- The link between shoulder and elbow of a welding robot; all that it weighs loads the shoulder drive.
- Datum: the shoulder axis and the robot's mid-plane, arm upright.
- Shoulder gear unit: output face 18 right of the mid-plane, 120 spigot, twelve M10 threads on 96, an 8 mm dowel on 104, 15° below forward.
- Elbow gear unit: axis 614 up, face 75 right, 90 spigot, twelve M8 threads on 70, a 6 mm dowel on 78, 15° below forward. Both units stand on the arm's left. On the right a 4 mm steel ring, 116 across at the shoulder and 87 at the elbow, spreads the load of the screw heads.
- The wire feeder's metalwork sweeps past, 107 to 277 from the elbow axis, and reaches 82 right.
- Stops: 40 mm sleeved pins circle at 118 from the shoulder axis and 95 from the elbow axis. With both joints at 0° they stand at 238° and 35°, counted from forward by way of up; their sleeves lie 16 to 41 and 55 to 80 right. They must be met 1° past +155/−90° and +155/−85°; plus leans the arm forward and lifts the forearm.
- A cable guard needs two M8 threads, 375 and 415 up, on a face 186 right.
- Peak torque: 1,500 N m at the shoulder, 612 N m at the elbow.
- IP54; 3,000 a year.

The feeder's path rules out a straight arm, so this one bows outward, until its inner face lies 101 mm right of the mid-plane. Sideways the feeder clears it by about 11 mm. The elbow's stop web reaches 104 mm from the axis, just inside the feeder's 107.

To save weight I cast it hollow in A356, with walls of about 10 mm. At this volume a gravity die pays, and a sand core makes the hollow. The core is held through two 40 mm holes, closed later with caps. The slimmest sections are about 100 to 110 mm deep and 60 to 79 mm wide. Even the full 1,500 N m gives only about 20 to 25 MPa of bending there, so stiffness sets the size.

Both gear units sit on the left, so one set-up mills both faces and keeps the axes parallel. The screws pass 22 and 24 mm webs from the right. At the shoulder each holds 1,500 / 0.048 / 12 = 2.6 kN by friction.

Each hub has a cast web whose two ends are radial faces, so they meet the stop pins squarely.

The two M6 accessory threads in the arm's front are drilled 16 mm deep where the wall is only 10 mm. Left open, they would let dust and spray into the hollow, and miss IP54. So two M6 x 8 screws, set in thread sealant, close them until they are used; they fill 8 of the wall's 10 mm. The screws of an accessory that takes their place need the same sealant.

CAD program (CadQuery, mm):

```python
"""Lower arm."""

import math
import cadquery as cq

FRONT = (1, 0, 0)
REAR = (-1, 0, 0)
LEFT = (0, 1, 0)
RIGHT = (0, -1, 0)
UP = (0, 0, 1)
PITCH = {3: 0.5, 4: 0.7, 5: 0.8, 6: 1, 8: 1.25, 10: 1.5, 16: 2}
TAP_DRILL = {3: 2.5, 4: 3.3, 5: 4.2, 6: 5, 8: 6.8, 10: 8.5, 16: 14}
CLEAR = {3: 3.4, 4: 4.5, 5: 5.5, 6: 6.6, 8: 9, 10: 11}
LEAD_IN = 0.5


class Cycloid:
    """A cycloidal reducer: diameters of its carrier and case; screws: count, circle, size."""

    def __init__(self, carrier, case, carrier_screws):
        self.carrier = carrier
        self.case = case
        self.carrier_screws = carrier_screws


ARM_LENGTH = 614
TRAVEL = {"L": (-90, 155), "U": (-85, 155)}
REDUCER_L = Cycloid(120, 140, (12, 96, 10))
REDUCER_U = Cycloid(90, 105, (12, 70, 8))
GROOVE = (1.55, 2.8)
HUB_FACE_RING = 54
OVERTRAVEL = 1  # the buffers meet so many degrees past the controller's limits
STOP_SLEEVE = (40, 25)
STOPS = {"L": (118, 238), "U": (95, 35)}  # each pin's radius and angle
L_CARRIER_Y = -18
HUB_R, TOP_HUB_R, ARM_WALL = 88, 66, 10
U_CARRIER_Y, U_GAP_Y = -75, -60
L_WELL_Y, L_WELL_D = -40, 118
U_WELL_Y, U_WELL_D = -99, 88
GUARD_PAD_Y, GUARD_SCREWS_Z = -186, (375, 415)
STOP_LUGS = {"L": (0, -43, -21), "U": (ARM_LENGTH, -102, -63)}  # the hub's z, y from, y to
CORE_HOLE_D, ARM_CORE_HOLES = 40, [(0, -101, 300), (0, -108, 420)]
ARM_ROWS = [  # z, y from, y to, half depth, fullness
    (-HUB_R, -62, -12, HUB_R, 4.5), (40, -74, -13, 83, 4.5), (90, -92, -24, 69, 4.5), (130, -108, -45, 60, 4.5),
    (185, -130, -70, 55, 4.5), (255, -158, -89, 52, 4.5), (350, -176, -97, 50, 4.5), (440, -180, -101, 50, 4.5),
    (510, -168, -93, 53, 4.5), (565, -147, -76, 61, 4.5), (ARM_LENGTH + TOP_HUB_R, -124, -70, TOP_HUB_R, 4.5)]
ALONG_ARM = cq.Plane((0, 0, 0), UP, REAR)


def facing(at, out):
    return cq.Plane(at, LEFT if out[0] else FRONT, out)


def ring(count, circle, at, out, start=0.0):
    """Points evenly spaced on a bolt circle."""
    plane = facing(at, out)
    turns = [math.radians(start + 360 * k / count) for k in range(count)]
    return [plane.toWorldCoords((circle / 2 * math.cos(t), circle / 2 * math.sin(t), 0)).toTuple() for t in turns]


def outline(corners):
    """A face within straight edges; a third number rounds that corner."""
    sketch = cq.Sketch().polygon([c[:2] for c in [*corners, corners[0]]])
    for x, y, radius in (c for c in corners if len(c) == 3):
        sketch = sketch.vertices(cq.NearestToPointSelector((x, y, 0))).fillet(radius).reset()
    return sketch


def turned(profile, at, out):
    """Revolves (r, z) corners about the line through at."""
    across = cq.Vector(LEFT if out[0] else FRONT)
    plane = cq.Plane(at, across, across.cross(cq.Vector(out)))
    return cq.Workplane(plane).placeSketch(outline(profile)).revolve(360, (0, 0, 0), (0, 1, 0))


def holes(out, spots, d, depth, thread=0, pointed=False):
    """Drilled holes whose mouths look along out. With thread, d is tapped that deep; pointed ones end in a cone."""
    profile = [(0, 0), (d / 2, 0)]
    if thread:
        profile += [(d / 2, -thread), (TAP_DRILL[d] / 2, -thread), (TAP_DRILL[d] / 2, -depth)]
    else:
        profile += [(d / 2, -depth)]
    profile += [(0, -depth - 0.3 * d * pointed)]
    return cq.Workplane().newObject([turned(profile, spot, out).val() for spot in spots])


def carrier_dowel(unit, at, out):
    """A reamed hole for half of a dowel 2.5 d long."""
    count, circle, screw = unit.carrier_screws
    d = screw - 2
    return holes(out, ring(1, circle + 8, at, out, 180 / count), d, math.ceil(1.25 * d) + 1, pointed=True)


def clear_ring(screws, at, out, depth):
    count, circle, size = screws
    return holes(out, ring(count, circle, at, out), CLEAR[size], depth)


def seat(out, at, steps, spot):
    """A stepped bore, (d, depth) from the face at; that face is spot-faced (d, height of what is cleared above it)."""
    profile, top = [(0, spot[1]), (spot[0] / 2, spot[1]), (spot[0] / 2, 0)], 0
    for d, depth in steps:
        profile += [(d / 2 + LEAD_IN, -top), (d / 2, -top - LEAD_IN), (d / 2, -depth)]
        top = depth
    return turned(profile + [(0, -top)], at, out)


def flat(out, at, size, stock=6):
    """A milled face: its middle, its size and the stock on it."""
    return cq.Workplane(facing(at, out)).rect(*size).extrude(stock)


def notch(out, at, toward, length, depth=5, width=5):
    """A round-ended slot in a face that looks along out; it runs from at toward an edge."""
    return cq.Workplane(cq.Plane(at, toward, out)).center(length / 2, 0).slot2D(length + width, width).extrude(-depth)


ARM_CUTS = {
    "L carrier seat": seat(LEFT, (0, -2, 0), [(REDUCER_L.case + 4, 12), (REDUCER_L.carrier, -2 - L_CARRIER_Y),
                                              (HUB_FACE_RING, GROOVE[0] - 2 - L_CARRIER_Y)], (196, 7)),
    "U carrier seat": seat(LEFT, (0, U_GAP_Y - 1, ARM_LENGTH), [(REDUCER_U.case + 4, 10), (REDUCER_U.carrier, U_GAP_Y - 1 - U_CARRIER_Y),
                                                                (HUB_FACE_RING, GROOVE[0] + U_GAP_Y - 1 - U_CARRIER_Y)], (144, 6)),
    "L screw well": seat(RIGHT, (0, L_WELL_Y, 0), [], (L_WELL_D, 3)),
    "U screw well": seat(RIGHT, (0, U_WELL_Y, ARM_LENGTH), [], (U_WELL_D, 3)),
    "L carrier screws": clear_ring(REDUCER_L.carrier_screws, (0, L_WELL_Y, 0), RIGHT, 23),
    "U carrier screws": clear_ring(REDUCER_U.carrier_screws, (0, U_WELL_Y, ARM_LENGTH), RIGHT, 25),
    "L carrier dowel": carrier_dowel(REDUCER_L, (0, L_CARRIER_Y, 0), LEFT),
    "U carrier dowel": carrier_dowel(REDUCER_U, (0, U_CARRIER_Y, ARM_LENGTH), LEFT),
    "L zero mark": notch(LEFT, (HUB_R + 2, -2, 0), FRONT, 8),
    "U zero mark": notch(LEFT, (1 - TOP_HUB_R, U_GAP_Y - 1, ARM_LENGTH), REAR, 8),
    "accessory threads": holes(FRONT, [(56, -100, 185), (53, -123, 255)], 6, 16, 14),  # they reach the hollow; M6 x 8 screws in thread sealant close them
    "grease ports": holes(RIGHT, [(0, -38, 0), (0, -97, ARM_LENGTH)], 6, 22, 10),
    "guard pad": flat(RIGHT, (0, GUARD_PAD_Y, sum(GUARD_SCREWS_Z) / 2), (50, 90)),
    "guard screws": holes(RIGHT, [(0, GUARD_PAD_Y, z) for z in GUARD_SCREWS_Z], 8, 16 + 3 * PITCH[8], 16),
}


def section(x, y0, y1, z0, z1, above, below, slope):
    """A full, rounded outline across X, widest at z = 0, from where both halves lean in by slope."""
    y, half, edges = (y0 + y1) / 2, (y1 - y0) / 2, []
    for high, power in ((z1, above), (z0, below)):
        lean = min(slope * abs(high), 0.6 * half)
        turns = [k * math.pi / 400 for k in range(401)]
        rise = [abs(math.sin(t)) ** (2 / power) if 0 < k < 400 else 0 for k, t in enumerate(turns)]
        fine = [cq.Vector(x, y + (half - lean * r) * math.copysign(abs(math.cos(t)) ** (2 / power), math.cos(t)), high * r)
                for t, r in zip(turns, rise)]
        run = [0]
        for a, b in zip(fine, fine[1:]):
            run.append(run[-1] + (b - a).Length)
        points = [fine[0]]
        for k in range(1, 12):
            s = run[-1] * k / 12
            i = sum(r <= s for r in run) - 1
            points.append(fine[i] + (fine[i + 1] - fine[i]) * ((s - run[i]) / (run[i + 1] - run[i])))
        points.append(fine[-1])
        ways = [cq.Vector(0, -lean, way * high).normalized() * (run[-1] / 12) for way in (1, -1)]
        edges.append(cq.Edge.makeSpline(points, tangents=ways, parameters=list(range(13)), scale=False))
    return cq.Wire.assembleEdges(edges)


def barrel_end(row, radius):
    """Rows that close a limb as a barrel about y."""
    x, y0, y1, z0, z1, *full = row
    return [(x + radius * (1 - math.sqrt(1 - f * f)), y0, y1, z0 * f, z1 * f, *full)
            for f in (0.12, 0.2, 0.3, 0.4, 0.5, 0.6, 0.7, 0.8, 0.87, 0.93, 0.97, 0.99, 1)]


def even(rows, count):
    """Rows at even steps, on curves that pass through the given ones and never overshoot them."""
    steps = [math.hypot(b[0] - a[0], max(abs(v - u) for u, v in zip(a[1:5], b[1:5]))) for a, b in zip(rows, rows[1:])]
    rates = [[(v - u) / h for u, v in zip(a, b)] for a, b, h in zip(rows, rows[1:], steps)]
    slopes = [rates[0], *([2 * p * q / (p + q) if p * q > 0 else 0 for p, q in zip(a, b)] for a, b in zip(rates, rates[1:])), rates[-1]]
    out = []
    for i in range(count):
        s, k = i * sum(steps) / (count - 1), 0
        while k < len(steps) - 1 and s > steps[k]:
            s, k = s - steps[k], k + 1
        t, h = s / steps[k], steps[k]
        out.append([(1 + 2 * t) * (1 - t) ** 2 * a + t * (1 - t) ** 2 * h * p + t * t * (3 - 2 * t) * b + t * t * (t - 1) * h * q
                    for a, b, p, q in zip(rows[k], rows[k + 1], slopes[k], slopes[k + 1])])
    return out


def limb(rows, plane, count, draft=1.5):
    """A smooth cast body along the plane's x, through rows (x, y0, y1, z0, z1, fullness above, below), parted at z = 0."""
    rows = even(rows, count)
    near = [(rows[max(k - 1, 0)], rows[min(k + 1, count - 1)]) for k in range(count)]
    steep = [min(math.hypot(1, max(abs(b[1] - a[1]), abs(b[2] - a[2])) / (b[0] - a[0])), 4) for a, b in near]
    place = cq.Location(plane)
    wires = [section(*r, math.tan(math.radians(draft)) * s).moved(place) for r, s in zip(rows, steep)]
    return cq.Workplane(obj=cq.Solid.makeLoft(wires))


def polar(radius, angle):
    return (radius * math.cos(angle), radius * math.sin(angle))


def stop_lugs(axis):
    """A web across a hub. Its two ends are radial faces that meet the stop pin squarely."""
    (radius, angle), (z, y0, y1) = STOPS[axis], STOP_LUGS[axis]
    past, thick = math.radians(OVERTRAVEL) + math.asin(STOP_SLEEVE[0] / 2 / radius), 18 / radius
    low, high = (math.radians(angle + limit) + side * past for limit, side in zip(TRAVEL[axis], (-1, 1)))
    tips = [(*polar(radius + 9, turn), 4) for turn in (low, low - thick, high + thick, high)]
    crest = 1.04 * max(tips[1][1], tips[2][1], key=abs)
    # both faces fall 1.5 degrees each way from the parting
    half, fall = 130, 130 * math.tan(math.radians(1.5))
    plate = (
        cq.Workplane("XY", origin=(0, 0, z))
        .polyline([(-half, y0 + fall), (0, y0), (half, y0 + fall), (half, y1 - fall), (0, y1), (-half, y1 - fall)])
        .close()
        .extrude(half, both=True)
    )
    return (
        cq.Workplane("XZ", origin=(0, y1 + 1, z))
        .placeSketch(outline([(0, 0), *tips[:2], (0, crest), *tips[2:]]))
        .extrude(y1 - y0 + 2)
        .intersect(plate)
    )


def lower_arm_skin():
    rows = [(z, y0, y1, -half, half, full, full) for z, y0, y1, half, full in ARM_ROWS]
    skin = (
        limb(barrel_end(rows[0], HUB_R) + rows[1:-1] + barrel_end(rows[-1], -TOP_HUB_R)[::-1], ALONG_ARM, 40)
        .union(turned([(0, -48), (HUB_R - 6, -48), (HUB_R + 7, -10, 20), (HUB_R + 7, 4), (0, 4)], (0, 0, 0), LEFT))
        .union(turned([(0, -106), (TOP_HUB_R - 7, -106), (TOP_HUB_R + 4, -70, 20), (TOP_HUB_R + 4, U_GAP_Y + 4), (0, U_GAP_Y + 4)],
                      (0, 0, ARM_LENGTH), LEFT))
    )
    for axis in STOP_LUGS:
        skin = skin.union(stop_lugs(axis))
    for z in GUARD_SCREWS_Z:  # bosses for the cable guard
        skin = skin.union(turned([(0, 168), (19, 168), (14, 2 - GUARD_PAD_Y), (0, 3 - GUARD_PAD_Y)], (0, 0, z), RIGHT))
    return skin


def lower_arm_rooms():
    """The arm's hollow, and the recess on each side of each hub."""
    rows = [(z, y0 + ARM_WALL, y1 - ARM_WALL, ARM_WALL - half, half - ARM_WALL, 4, 4) for z, y0, y1, half, _ in ARM_ROWS[2:-1]]
    hollow = limb([(58, -69, -26, -68, 68, 4, 4), *rows], ALONG_ARM, 20)
    for z, d in ((0, 152), (ARM_LENGTH, 118)):
        hollow = hollow.cut(cq.Workplane("XZ", origin=(0, 0, z)).circle(d / 2).extrude(170))
    for x, y, z in ARM_CORE_HOLES:
        hollow = hollow.union(cq.Workplane("XZ", origin=(x, y - 20, z)).circle(CORE_HOLE_D / 2).extrude(-60))
    rooms = [hollow]
    for z, unit, carrier_y, well_y, well_d in ((0, REDUCER_L, L_CARRIER_Y, L_WELL_Y, L_WELL_D),
                                               (ARM_LENGTH, REDUCER_U, U_CARRIER_Y, U_WELL_Y, U_WELL_D)):
        inner, outer = unit.carrier / 2 - 2, well_d / 2 + 4
        rooms.append(turned([(0, -2), (18, -2), (20, 2), (inner, 2), (inner, 6), (unit.case / 2, 6), (unit.case / 2, 52), (0, 52)],
                            (0, carrier_y, z), LEFT))
        rooms.append(turned([(0, -2), (18, -2), (20, 2), (outer, 2, 4), (outer + 3, 72), (0, 72)], (0, well_y, z), RIGHT))
    return rooms


arm = lower_arm_skin()
for room in lower_arm_rooms():
    arm = arm.cut(room)
for cut in ARM_CUTS.values():
    arm = arm.cut(cut)

result = arm
```
